- Holds two mitre gears in mesh in a hand-wound lift. Datum: the point where their axes cross; x along the level shaft, z up the vertical one.
- Vertical gear: its hub runs in a bearing 15 × 24 × 5, whose lower face is at z 16. Above, a washer 21 mm across on the hub has its underside at z 24.2 and must find a face there when the lift is pulled.
- Level gear: its hub ends at x 24. Its 8 mm shaft runs in a flanged bush for a 10 mm hole; the flange is 1 thick. The shaft's far end has a bush of its own, in a side wall at x 185.
- Mounting wall: upright, parallel to both axes, its face at y -17.5. M4 screws come through it at (x,z) (-13,20), (29,20) and (29,-5), and reach 8.5 mm beyond it.
- Thrust: 490 N along z, either way.
- Dry, enclosed; 1,500 a year.

If one piece holds the bearings next to both gears, their mesh depends on little else: the shaft's far bush is 156 mm from the near one and the teeth only 16 mm, so a tenth of its error reaches them. Its shape is an L, with a roof over the vertical gear and a leg beside the level one, so I saw it from a 6063-T6 extrusion with 8 mm legs and machine only the seats. A length of 35 mm puts the sawn end on the wall, 17.5 mm from the axes.

The roof runs from z 16 to 24. The bearing presses into a 23.98 mm seat, 5 mm deep, against a shoulder that takes the upward thrust. A relief 22 mm wide and 0.5 mm deep keeps the inner ring free. The washer meets the roof's top after 0.2 mm.

The leg starts at x 25, which leaves 1 mm for the bush's flange. Three M4 threads, 10 mm deep, go into the sawn end. Upward thrust tries to peel the bracket off at the bottom and loads the lower screw with about 490 × 17.5 / 29 = 300 N, which an M4 carries easily.

The part in FreeCAD (millimetres):

```python
"""Gear bracket. Holds both gears, so that their mesh depends little on other pieces. The origin is the apex of their cones."""

import FreeCAD as App
import Part
from FreeCAD import Vector

X, Y, Z = Vector(1, 0, 0), Vector(0, 1, 0), Vector(0, 0, 1)
CHAMFER = 0.4  # lead-in on shafts and seats
GEAR_HUB = 24
NUT_BEARING = (15, 24, 5)
NUT_SHOULDER = (17.5, 16)
BRACKET_T, BRACKET_L, BRACKET_TAP, BRACKET_SEAT, BRACKET_RELIEF = 8, 35, 10, 23.98, (22, 0.5)  # the seat is N7
BRACKET_LEG, BRACKET_TOP = GEAR_HUB + 1 + BRACKET_T, NUT_SHOULDER[1] + BRACKET_T
BRACKET_SCREWS = [(-13, BRACKET_TOP - BRACKET_T / 2), (BRACKET_LEG - BRACKET_T / 2, BRACKET_TOP - BRACKET_T / 2), (BRACKET_LEG - BRACKET_T / 2, -5)]
SHAFT_BUSH_HOLE = 10
WAYS = {"x": (X, Y, Z), "y": (Y, X, Z), "z": (Z, X, Y)}  # an axis, and the two that an outline across it is drawn in


def drawn(outline, y=0):
    """A face across y, through corners (x, z)."""
    points = [Vector(c[0], y, c[1]) for c in outline]
    return Part.Face(Part.makePolygon(points + points[:1]))


def holes(axis, centres, d, span):
    way, u, v = WAYS[axis]
    return [Part.makeCylinder(d / 2, span[1] - span[0], way * span[0] + u * a + v * b, way) for a, b in centres]


def turned(profile):
    """A body of revolution about z, from corners (radius, z)."""
    return drawn(profile).revolve(Vector(0, 0, 0), Z, 360)


BRACKET_SECTION = [(-18, BRACKET_TOP - BRACKET_T, 0.5), (BRACKET_LEG - BRACKET_T, BRACKET_TOP - BRACKET_T, 2), (BRACKET_LEG - BRACKET_T, -9.5, 0.5),
                   (BRACKET_LEG, -9.5, 0.5), (BRACKET_LEG, BRACKET_TOP, 1), (-18, BRACKET_TOP, 0.5)]

under, end = BRACKET_TOP - BRACKET_T, -BRACKET_L / 2
r, floor, relief = BRACKET_SEAT / 2, under + NUT_BEARING[2], BRACKET_RELIEF[0] / 2

bracket = drawn(BRACKET_SECTION, end).extrude(Y * BRACKET_L)
for x, z, radius in BRACKET_SECTION:
    corner = [e for e in bracket.Edges if e.CenterOfMass.distanceToPoint(Vector(x, 0, z)) < 0.01]
    bracket = bracket.makeFillet(radius, corner)

bracket = bracket.cut(turned([(0, under), (r + CHAMFER, under), (r, under + CHAMFER), (r, floor), (relief, floor), (relief, floor + BRACKET_RELIEF[1]), (0, floor + BRACKET_RELIEF[1])]))
bracket = bracket.cut(holes("z", [(0, 0)], NUT_BEARING[0] + 1, (under, BRACKET_TOP)))
bracket = bracket.cut(holes("x", [(0, 0)], SHAFT_BUSH_HOLE, (0, BRACKET_LEG)))
bracket = bracket.cut(holes("y", BRACKET_SCREWS, 4, (end, end + BRACKET_TAP)))
bracket = bracket.cut(holes("y", BRACKET_SCREWS, 3.3, (end, end + BRACKET_TAP + 2)))

result = bracket.removeSplitter()
Part.show(result)
```
